Design the top plate of a welded aluminium robot hull, five a year. Take the arm's vertical axis as datum, with x toward the stern.

The plate lies between side walls 380 mm apart. It rests on a front wall whose outer face is at x = -140 and on a stern wall whose outer face is at x = 667. A turret seat, 259.4 mm in diameter, is welded into it on the datum. The arm puts up to 2,390 N m of tilting moment into that seat, and a beam and ribs below share it.

Two batteries, together 260 mm long and 338 mm wide, are lifted out from x = 240 to 500. Electronics trays ahead of and behind them need access too. A removable lid covers x = 146 to 636. It is held by eight M6 screws at x = 159, 392 and 622 and y = 0 and ±181, with none at the centre. They are opened by hand at every battery service. Rain and hosing, IP65.

The plate ties the hull's walls together around two large holes. I use 6 mm 5052 sheet, laser-cut in one piece, because it welds to walls and seat without losing as much strength as a heat-treated alloy.

The round hole is 260 mm, which leaves 0.3 mm all round the seat for fit-up. The service opening runs from x = 170 to 610 and is 344 mm wide. That gives the batteries 3 mm on each side and leaves an 18 mm land along the hull walls for the lid's screws. Between the two holes a 40 mm bridge remains.

The lid's screws are turned often, and threads cut in soft sheet would wear out. The eight holes are therefore 9 mm, for closed-end M6 rivet nuts in stainless steel, which also keep water from following the thread.

CAD program (FreeCAD, mm):

```python
"""Deck."""

import FreeCAD as App
import Part
from FreeCAD import Vector

RIVET_NUTS = {4: (6, 9, 1.4, 14), 6: (9, 13, 2, 17)}  # body, flange, its thickness, length

HULL_Y = 200
SIDE_T = 10
DECK_Z = 335
DECK_T = 6
INSIDE_Y = HULL_Y - SIDE_T
BOW_X = -140
STERN_X = 667
HATCH_OPENING = (170, 610, -172, 172, 6)
WING_SCREWS = [(x, y) for x in (159, 392, 622) for y in (-181, 0, 181) if (x, y) != (392, 0)]
TURRET_SEAT = [(106, 321), (129.7, 321), (129.7, DECK_Z), (140, DECK_Z), (140, 341, 3), (106, 341, 1)]


def oblong(u0, u1, v0, v1, radius=0):
    """A block as thick as the deck, with its upright edges rounded."""
    block = Part.makeBox(u1 - u0, v1 - v0, DECK_T, Vector(u0, v0, DECK_Z - DECK_T))
    if not radius:
        return block
    upright = [e for e in block.Edges if abs(e.CenterOfMass.z - (DECK_Z - DECK_T / 2)) < 1e-6]
    return block.makeFillet(radius, upright)


def disc(radius, at=(0, 0)):
    return Part.makeCylinder(radius, DECK_T, Vector(*at, DECK_Z - DECK_T))


deck = oblong(BOW_X, STERN_X, -INSIDE_Y, INSIDE_Y)
deck = deck.cut(oblong(*HATCH_OPENING))
deck = deck.cut(disc(TURRET_SEAT[1][0] + 0.3))
for p in WING_SCREWS:
    deck = deck.cut(disc(RIVET_NUTS[6][0] / 2, p))

result = deck
Part.show(result)
```
